We need a plate to close the lower end of a sand-filled steel tube. The tube's bore is 45 × 95 mm, possibly 1.15 mm under size. Its seam leaves a bead inside, up to 0.8 mm high and about 4 mm wide, in the middle of the rear 45 mm wall.

Datum: the bore's centre, y to the rear. An M8 screw enters from below at the centre, into a closed weld nut with an 18 mm flange on the plate's inner face. It clamps the tube onto a floor plate with 7.5 kN. Two 5 mm m6 dowels, 8 mm long, at y = -38 and y = 38, must stand out 2.5 mm below to set the floor plate square.

The plate sits flush with the tube's end, permanently and sand-tight. The same blank should suit the upper end, where the screw has a 10 mm neck. 2,000 a year for this end.

The tube's tolerance governs the outline. I laser cut 6 mm S235 plate to 43.75 × 93.75 mm, 1.25 mm under the nominal bore, so it enters the smallest tube.

It is drawn 0.625 mm forward of the centre and lies against the front wall, which squares it. The weld runs all round and fills the gap on the other three sides. The tube's end is then ground flat, as a proud bead would hold the plate off the floor plate. A shallow notch, 0.8 mm deep, clears the seam bead at the rear.

The centre hole is 11 mm, which passes the 10 mm neck at the other end and is still covered by the nut's 18 mm flange. The screw presses the plate flat against the floor plate, so it is squeezed, not bent.

The dowels sit 5.5 mm deep in the 6 mm plate. Their holes are 4.98 mm for a press fit. They lie only 5 to 7 mm from the plate's edges, where welding would distort them, so they are drilled and reamed afterwards.

The model, in CadQuery:

```python
"""Foot."""

import cadquery as cq

COLUMN_W = 50
COLUMN_D, WALL = 100, 2.5
END_T, END_R = 6, 2
END_PLAY = 1.25  # the tube's bore may be 1.15 under size
END_W, END_D, END_Y = COLUMN_W - 2 * WALL - END_PLAY, COLUMN_D - 2 * WALL - END_PLAY, -END_PLAY / 2
SEAM_R, SEAM_DEPTH = 10, 0.8  # a notch for the bead inside the tube
PIN_D = 5
PIN_SPAN = 76
PIN_SEAT_D = PIN_D - 0.02
NECK_D = 10
NECK_HOLE_D = NECK_D + 1

seam = (
    cq.Workplane("XY")
    .center(0, END_Y + END_D / 2 + SEAM_R - SEAM_DEPTH)
    .circle(SEAM_R)
    .extrude(END_T)
)

foot = (
    cq.Workplane("XY")
    .center(0, END_Y)
    .rect(END_W, END_D)
    .extrude(END_T)
    .edges("|Z")
    .fillet(END_R)
    .cut(seam)
    .faces(">Z")
    .workplane(origin=(0, 0, 0))
    .hole(NECK_HOLE_D)
    .pushPoints([(0, -PIN_SPAN / 2), (0, PIN_SPAN / 2)])
    .hole(PIN_SEAT_D)  # reamed after welding
)

result = foot
```
